Spray must not escape sideways under the left end of a brush head that travels over solar panels, yet nothing stiff may catch on a module's frame there. The head's end plate is flat and upright, and its lower edge is 30 mm above the glass. Four M5 screws stand in it 74 mm above the glass; from the brush's axis they lie 95 and 36 mm ahead, and 36 and 112 mm behind. A metal strip, 18 mm high, will press the part against the plate along this line, from 107 mm ahead of the axis to 120 mm behind it. The part should end just clear of the glass. As the bristles wear, the head is let down by up to 4 mm. It lives in water, grit and strong sun, and 200 are needed a year.

The part must seal loosely and bend out of the way, so it is rubber sheet: 2 mm EPDM, which stands sun and water. It is cut flat from half-cured sheet, and its curve is set as it cures hot over a form.

The sheet hangs flat on the end plate down to 56 mm above the glass. There it turns outward through about 58 degrees, on a radius of some 50 mm, and ends in a 20 mm straight tail, 3 mm above the glass. Because it already leans outward, a frame pushes it further the same way instead of folding it under the plate.

Cured to just this shape, the sheet would not keep it: at 70 Shore A, its own weight takes some 10 degrees out of the bend and lowers the edge by about 6 mm, onto the glass. Held out at 58 degrees, its weight has a longer lever and takes out some 14 degrees. So the form turns it through 72 degrees, on a 40 mm radius, and it then hangs about as described. The model below has the form's bend, so its edge lies nearly 12 mm above the glass; on the head, the sheet's weight lowers it to about 3 mm. The rubber's hardness may be 5 points off, which moves the edge by nearly 2 mm, so the first sheet of each batch must be hung up and measured, and the batch trimmed if the edge is less than 3 mm above the glass. Before the head is let down by more than 2 mm, 4 mm must be trimmed off the edge with a knife, which keeps it 1 mm clear at the lowest setting.

The holes are 12 mm, not 5.5. Each takes a washer 1.6 mm thick, so the screws clamp metal on metal and stay tight, while the strip squeezes the rubber by a fifth. The lower corners are rounded to 8 mm. At the rear, the sheet below the strip is cut back by 16 mm.

The model, in build123d:

```python
"""Left flap.

The origin lies on the end plate's outer face, 80 mm above the glass and straight above the brush's axis.
x points to the rear and z up, and the flap leans out toward -y.
It is drawn as it leaves the form; on the head, its own weight lowers the edge to about 3 mm above the glass.
"""

import math
from build123d import *

HEAD_Z = 80
END_FRONT = -107
END_REAR = 122
END_TOP = 24
CELL = 20
RAIL_U, RAIL_VS = END_REAR - CELL / 2, [END_TOP - CELL / 2 - k * CELL for k in range(3)]
FRONT_RAIL_U, SCREW_V = -95, RAIL_VS[1]
FLAP_US = (-36, 36)
STRIP_US = (FRONT_RAIL_U, *FLAP_US, RAIL_U)
FLAP_T, FLAP_REAR, FLAP_BEND_V, FLAP_R, FLAP_ANGLE, FLAP_TAIL, FLAP_CORNER = 2, 104, -24, 40, 72, 20, 8  # the form's bend, which sags to about 58 degrees
FLAP_WASHER_D = 12
STRIP_H = 18
STRIP_REAR = 120


def at(point, z, x=(1, 0, 0)):
    """A piece at a point, with its own z and x along two directions."""
    return Location(Plane(origin=point, x_dir=x, z_dir=z))


def folded(line, t, radii, plane=Plane.XZ):
    """Section of a bent sheet that lies to the left of a line; radii are those of the line's corners."""
    with BuildSketch(plane) as section:
        with BuildLine():
            FilletPolyline(*line, radius=radii)
            offset(amount=t, side=Side.LEFT)
        make_face()
    return section.sketch


side = -1

angle = math.radians(FLAP_ANGLE)
tangent = FLAP_R * math.tan(angle / 2)
knee, top = FLAP_BEND_V - tangent, SCREW_V + STRIP_H / 2
line = [(0, top), (0, knee), ((tangent + FLAP_TAIL) * math.sin(angle), knee - (tangent + FLAP_TAIL) * math.cos(angle))]
with BuildPart() as sheet:
    extrude(folded(line, FLAP_T, FLAP_R, Plane.YZ.offset(END_FRONT)), STRIP_REAR - END_FRONT, dir=(1, 0, 0))
    with Locations((FLAP_REAR, 0, top - STRIP_H)):
        Box(STRIP_REAR - FLAP_REAR, 2 * (FLAP_R + FLAP_TAIL), HEAD_Z, align=(Align.MIN, Align.CENTER, Align.MAX), mode=Mode.SUBTRACT)
    fillet(sheet.edges().filter_by(lambda e: abs(e.length - FLAP_T) < 0.01).group_by(Axis.Z)[0], FLAP_CORNER)
    with Locations(*[at((u, 0, SCREW_V), (0, 1, 0)) for u in STRIP_US]):
        Hole(FLAP_WASHER_D / 2, FLAP_T)
    if side < 0:
        mirror(about=Plane.XZ, mode=Mode.REPLACE)

result = sheet.part
```
